This housing carries the outer end of a winch's drum shaft and covers its clutch. Datum: drum axis, with x = 0 at the casting's parting plane and x positive toward the drum.

- Shaft bush: 62 mm outside, 40 long, its inner end at x = −42. Radial load 64 kN, horizontal, either way. It needs grease.
- Side rails: upright faces at y = ±139.7, M16 screws 12 above the axis at x = 4 ± 31.75.
- Clutch turning inside: 190 across from x = 54 to 68, screw heads back to 44, then 144 across back to −39. The 270 mm drum flange starts at x = 68.
- Shift yoke: 12.3 mm eyes at x = 26, 68 above the axis, between 71 and 77.4 from the middle on each side.
- Gate plate on top, 135 above the axis: four M8 screws at 72 × 48, centred on x = −4. A 22 mm lever sweeps x = −23 to 16 there.

Mud and rain outside. 400 a year.

A 64 kN bearing, two rails, two pivots and a gate must hold their places relative to each other, so I make one ductile iron sand casting. Patterns pay at 400 a year. It is a 10 mm bell of 134 mm radius, drafted both ways from x = 0 and open toward the drum. Its mouth stops at x = 66, 2 mm short of the drum flange.

The bush seat is 41 deep in an 88 mm boss, which leaves 12 to 13 mm of iron round it. Four ribs tie the boss to the rim. The boss is closed outside, apart from an M6 thread for a grease nipple.

The rail pads are thickened inward to give 27.7 mm of M16 thread. Two 28 mm bosses reach in to 80 from the middle, just outside the yoke. M12 screws threaded through them reach into the eyes and serve as pivots. The top pad has a 50 × 42 window, which clears the lever's sweep by more than 4 mm.

The part in CadQuery (millimetres):

```python
"""Clutch housing."""

from math import degrees, radians, tan
import cadquery as cq

DRAFT = tan(radians(1.2))
STOCK = 3  # on the machined faces of castings
SEAT_D = 62
BOSS_D, RIB_T, RIB_H = 88, 8, 12
PAD_Y, PAD_Z, PAD_L, BELL_PAD_TOP = 139.7, -24, 104, 62
FRAME_Z = 12
FRAME_PAIR = 63.5
BELL_PAD_X = 4
PAD_BOSS_Y, PAD_BOSS_H = 102, 48
BELL_R, BELL_MOUTH, BELL_BACK, BELL_WALL = 134, 66, -78, 10
BELL_BOSS, BELL_SEAT_L, BELL_BOSS_Y = (-95, -42), 41, 112
PIVOT_X, PIVOT_Z, PIVOT_PAD_Y, PIVOT_PAD_TOP, PIVOT_PAD_L, PIVOT_STEP = 26, 68, 121, 81, 98, 58
PIVOT_BOSS_D, PIVOT_BOSS_Y, PIVOT_FREE_L = 28, 80, 16
TOP_X, TOP_Z, TOP_PAD = -4, 135, (94, 69)
WINDOW, WINDOW_R, PLATE_BOLTS = (50, 42), 8, (72, 48)
YOKE_Y = 71
FRAME_XS = [BELL_PAD_X + s * FRAME_PAIR / 2 for s in (-1, 1)]


def turned(points, r):
    """A half section through (x, radius) points, revolved about X, with the edges at its second x rounded."""
    return (
        cq.Workplane("XY")
        .polyline(points)
        .close()
        .revolve(360, (0, 0, 0), (1, 0, 0))
        .edges("%CIRCLE")
        .edges(">>X[1]")
        .fillet(r)
    )


def drafted(width, z0, z1, start, end):
    """A rectangle on x = 0, drawn out both ways along X with draft."""
    halves = [
        cq.Workplane("YZ").center(0, (z0 + z1) / 2).rect(width, z1 - z0).extrude(x, taper=degrees(DRAFT))
        for x in (start, end)
    ]
    return halves[0].union(halves[1])


def clutch_housing_outside():
    """The clutch housing as a solid."""
    mouth, back, boss = BELL_MOUTH, BELL_BACK, BELL_BOSS[0]
    pads = (
        (2 * (PAD_Y + STOCK), PAD_Z, BELL_PAD_TOP, BELL_PAD_X, PAD_L),
        (2 * (PIVOT_PAD_Y + STOCK), FRAME_Z, PIVOT_PAD_TOP, BELL_PAD_X, PIVOT_PAD_L),
        (TOP_PAD[1], 0, TOP_Z + STOCK, TOP_X, TOP_PAD[0]),
    )
    body = turned(
        [
            (boss, 0),
            (boss, BOSS_D / 2 - 4),
            (back, BOSS_D / 2),
            (back, BELL_R + back * DRAFT),
            (0, BELL_R),
            (mouth, BELL_R - mouth * DRAFT),
            (mouth, 0),
        ],
        6,
    )
    for width, z0, z1, middle, long in pads:
        body = body.union(drafted(width, z0, z1, middle - long / 2, middle + long / 2))

    # machined pad faces
    top = (
        cq.Workplane("YZ")
        .center(0, TOP_Z + STOCK)
        .rect(2 * BELL_R, 2 * STOCK)
        .extrude(BELL_R, both=True)
    )
    sides = (
        cq.Workplane("YZ")
        .polyline([
            (PAD_Y, -BELL_R),
            (PAD_Y + 2 * STOCK, -BELL_R),
            (PAD_Y + 2 * STOCK, BELL_R),
            (PIVOT_PAD_Y, BELL_R),
            (PIVOT_PAD_Y, PIVOT_STEP),
            (PAD_Y, PIVOT_STEP),
        ])
        .close()
        .extrude(BELL_R, both=True)
        .mirror("XZ", union=True)
    )
    return body.cut(top).cut(sides)


def clutch_housing_room():
    """The space inside the bell, around its ribs and bosses."""
    wall, floor, face, seat = BELL_R - BELL_WALL, BELL_BACK + BELL_WALL, BELL_BOSS[1], SEAT_D / 2 - STOCK
    bottom = BELL_BOSS[1] - BELL_SEAT_L - STOCK
    room = turned(
        [
            (bottom, 0),
            (bottom, seat),
            (face, seat),
            (face, BOSS_D / 2),
            (floor, BOSS_D / 2),
            (floor, wall),
            (BELL_MOUTH, wall),
            (BELL_MOUTH, 0),
        ],
        5,
    )
    ribs = (
        cq.Workplane("YZ", origin=(floor, 0, 0))
        .polarArray((BOSS_D / 2 + wall) / 2, 45, 360, 4)
        .rect(wall - BOSS_D / 2 + 4, RIB_T)
        .extrude(RIB_H)
    )
    pad_bosses = (
        cq.Workplane("YZ", origin=(floor, BELL_BOSS_Y + 20, FRAME_Z))
        .rect(40, PAD_BOSS_H)
        .extrude(BELL_PAD_X + PAD_L / 2 - floor)
        .edges("|X")
        .fillet(8)
        .mirror("XZ", union=True)
    )
    pivot_bosses = (
        cq.Workplane("XZ", origin=(PIVOT_X, -PIVOT_BOSS_Y, PIVOT_Z))
        .circle(PIVOT_BOSS_D / 2)
        .extrude(PIVOT_PAD_Y - PIVOT_BOSS_Y)
        .mirror("XZ", union=True)
    )
    return room.cut(ribs).cut(pad_bosses).cut(pivot_bosses)


housing = clutch_housing_outside().cut(clutch_housing_room())

# bearing seat
housing = housing.cut(
    cq.Workplane("YZ", origin=(BELL_BOSS[1], 0, 0)).circle(SEAT_D / 2).extrude(-BELL_SEAT_L)
)

# frame bolts
frame_holes = (
    cq.Workplane("XZ", origin=(0, -PAD_BOSS_Y, FRAME_Z))
    .pushPoints([(x, 0) for x in FRAME_XS])
    .circle(16 / 2)
    .extrude(PAD_Y - PAD_BOSS_Y)
    .mirror("XZ", union=True)
)
housing = housing.cut(frame_holes)

# yoke pivots, each with a wider drilled outer end
pivot_holes = (
    cq.Workplane("XZ", origin=(PIVOT_X, -YOKE_Y, PIVOT_Z))
    .circle(12 / 2)
    .extrude(PIVOT_PAD_Y - YOKE_Y)
    .mirror("XZ", union=True)
)
free_ends = (
    cq.Workplane("XY", origin=(PIVOT_X, 0, PIVOT_Z))
    .polyline([
        (0, PIVOT_PAD_Y),
        (13 / 2, PIVOT_PAD_Y),
        (13 / 2, PIVOT_PAD_Y - PIVOT_FREE_L),
        (0, PIVOT_PAD_Y - PIVOT_FREE_L - 0.3 * 13),
    ])
    .close()
    .revolve(360, (0, 0, 0), (0, 1, 0))
    .mirror("XZ", union=True)
)
housing = housing.cut(pivot_holes).cut(free_ends)

# window and the bolts of its plate
top_plane = cq.Plane(origin=(TOP_X, 0, TOP_Z))
window = cq.Workplane(top_plane).rect(*WINDOW).extrude(-2 * BELL_WALL).edges("|Z").fillet(WINDOW_R)
plate_holes = cq.Workplane(top_plane).rarray(*PLATE_BOLTS, 2, 2).circle(8 / 2).extrude(-2 * BELL_WALL)
housing = housing.cut(window).cut(plate_holes)

housing = housing.cut(
    cq.Workplane("YZ", origin=(BELL_BOSS[0], 0, 0)).circle(6 / 2).extrude(2 * BELL_WALL)
)

result = housing
```
